Handle and holder for a contact bridge that ties a drive's mains filter to earth. On unearthed supplies an installer pulls it up 6 mm with pliers; it must stay in either place and not come out. Origin: its axis on the board; x across, y along.
- Bridge, pushed in from below: 4.5 mm wide, with 0.4 mm blades at y ±3.9. Its middle lies 9.6 to 10 mm up. Between the middle and each blade it loops up to 12 mm, over y 2.2 to 4.1 on either side. Barbs widen the blades to 4.8 mm at 10.3 mm up.
- Two fork contacts at y ±3.9 stand 8.8 mm high on the board.
- Socket round it: a shaft of 10.7 by 11.3 mm, 10.6 mm high. Slots in both x walls, 2.2 mm wide at the top, end 8.5 mm up.
- Lands in the shaft at x ±4.75, y −5.8 to −2.3, 1.85 to 6.55 mm up, with 50 degree ramps.
- Wanted pull: 9 to 12 N.
- One a drive, 40,000 a year.

Guide, springs, stops and grip all fit in one moulding of flame-retardant PA6, which insulates and can flex. The body is 10.4 x 11 mm and slides in the shaft with 0.15 mm a side.

Below 10 mm it is hollow between two legs, so it passes over the 8.8 mm forks and leaves room for the bridge's middle. The bridge's blades grip in two slots 4.6 mm wide.

A slit parts a spring finger from each leg. Its nose reaches x 5.2 and must bend in 0.45 mm to pass the land. The finger tapers from 1.4 mm at the root to 1 mm, with the nose 8.8 mm away: 1.5 × 1.4 × 0.45 / 8.8² = 1.2 % strain at most, which PA6 stands. The pull is still to be tested.

Lugs 2.5 mm high at the foot meet the slots' ends at 8.5 mm, after 6 mm of travel. On top, a ridge 0.8 mm high has two slots for the pliers' tips.

The hollows widen toward the board by 3 degrees a side, so that the core draws out.

CAD program (FreeCAD, mm):

```python
"""Link carrier."""

import math
import FreeCAD as App
import Part
from FreeCAD import Vector


def span(middle, size):
    return (middle - size / 2, middle + size / 2)


def mid(ends):
    return (ends[0] + ends[-1]) / 2


def both(ends, about=0):
    """A span and its mirror image."""
    return [ends, (2 * about - ends[1], 2 * about - ends[0])]


DRAFT = 0.5
SHUT_OFF = 3
PRESS_PLAY = 0.1
SLIDE_PLAY = 0.3
LINK_TOP = 12
LINK_GRIP = [(0.4, 0.3), (1.4, 1), (3.7, 1)]
LINK_BODY = (10.4, 11)
LINK_SOCKET = (12.8, 13.2)
LINK_LUG = (1.9, 2.5)
BRIDGE, BRIDGE_WIDTH, BLADE_Y, HUMP = 0.4, 4.5, 3.9, 1.5
LINK_RIDGE = (4.2, 0.8)
CLICK_X = (3.1, 4.5)
CLICK_Y = (-LINK_BODY[1] / 2, -2.3)
CLICK_SLIT = 0.8
CLICK_ROOT = 10
CLICK_NOSE_Z = (1, 1.4)
CLICK_RAMP = 50
CLICK_NOSE_Y = (-5.3, -2.9)
ALL = (-300, 300)


def outline(corners):
    """A polygon."""
    points = [Vector(*corner) for corner in corners]
    return Part.Face(Part.makePolygon(points + points[:1]))


def nose(foot, crest, land, ramps, y):
    """A detent's side view: from the foot to a land at the crest, with a ramp of so many degrees below and above."""
    below, above = (abs(crest - foot) / math.tan(math.radians(ramp)) for ramp in ramps)
    return outline([(foot, y, land[0] - below), (crest, y, land[0]), (crest, y, land[1]), (foot, y, land[1] + above)])


def pad(xs, ys, start, end, lean=0):
    """A block on a rectangle, from start to end along Z; its sides draw in by lean degrees on the way."""
    inset = abs(end - start) * math.tan(math.radians(lean))
    low, high = (0, inset) if end > start else (inset, 0)
    # a wedge tapers along its Y, which is then turned up to Z
    wedge = Part.makeWedge(
        xs[0] + low, min(start, end), -ys[1] + low, -ys[1] + high, xs[0] + high,
        xs[1] - low, max(start, end), -ys[0] - low, -ys[0] - high, xs[1] - high,
    )
    return wedge.rotated(Vector(0, 0, 0), Vector(1, 0, 0), 90)


def link_rooms():
    """The channel between the carrier's legs and between its fingers, and the slit that parts these; all three widen toward the board"""
    slit, half = (CLICK_Y[1], CLICK_Y[1] + CLICK_SLIT), LINK_BODY[1] / 2
    return [
        pad(span(0, width), ys, CLICK_ROOT, 0, lean=-SHUT_OFF)
        for width, ys in ((2 * LINK_GRIP[-1][0], (mid(slit), half)), (2 * CLICK_X[0], (-half, mid(slit))), (LINK_BODY[0], slit))
    ]


top, hump_y = LINK_TOP - BRIDGE, BLADE_Y - HUMP / 2
ridge = top + LINK_RIDGE[1]

part = pad(span(0, LINK_BODY[0]), span(0, LINK_BODY[1]), 0, ridge, lean=DRAFT)
for ys in both((LINK_RIDGE[0] / 2, LINK_BODY[1])):
    part = part.cut(pad(ALL, ys, top, ridge))
part = part.fuse(pad(span(0, LINK_SOCKET[0] - 0.4), span(0, LINK_LUG[0]), 0, LINK_LUG[1])).removeSplitter()
for room in link_rooms():
    part = part.cut(room)
part = part.cut(pad(ALL, (ALL[0], CLICK_Y[1]), 0, SLIDE_PLAY))
for xs in both((CLICK_X[1] + 0.1, LINK_BODY[0])):
    part = part.cut(pad(xs, (ALL[0], CLICK_Y[1] + SLIDE_PLAY), 0, ridge, lean=-DRAFT))
for side in (-1, 1):
    profile = nose(side * CLICK_X[1], side * LINK_BODY[0] / 2, CLICK_NOSE_Z, 2 * [CLICK_RAMP], CLICK_NOSE_Y[0])
    part = part.fuse(profile.extrude(Vector(0, CLICK_NOSE_Y[1] - CLICK_NOSE_Y[0], 0)))
part = part.removeSplitter()
for y in (-hump_y, hump_y):
    part = part.cut(pad(span(0, BRIDGE_WIDTH + PRESS_PLAY), span(y, HUMP + BRIDGE), 0, top))
for side in (-1, 1):  # two slots take the pliers that pull it
    slot = outline([(side * x, way * y, 0) for way in (-1, 1) for x, y in LINK_GRIP[::way]])
    part = part.cut(slot.extrude(Vector(0, 0, ridge)))

result = part.removeSplitter()
Part.show(result)
```
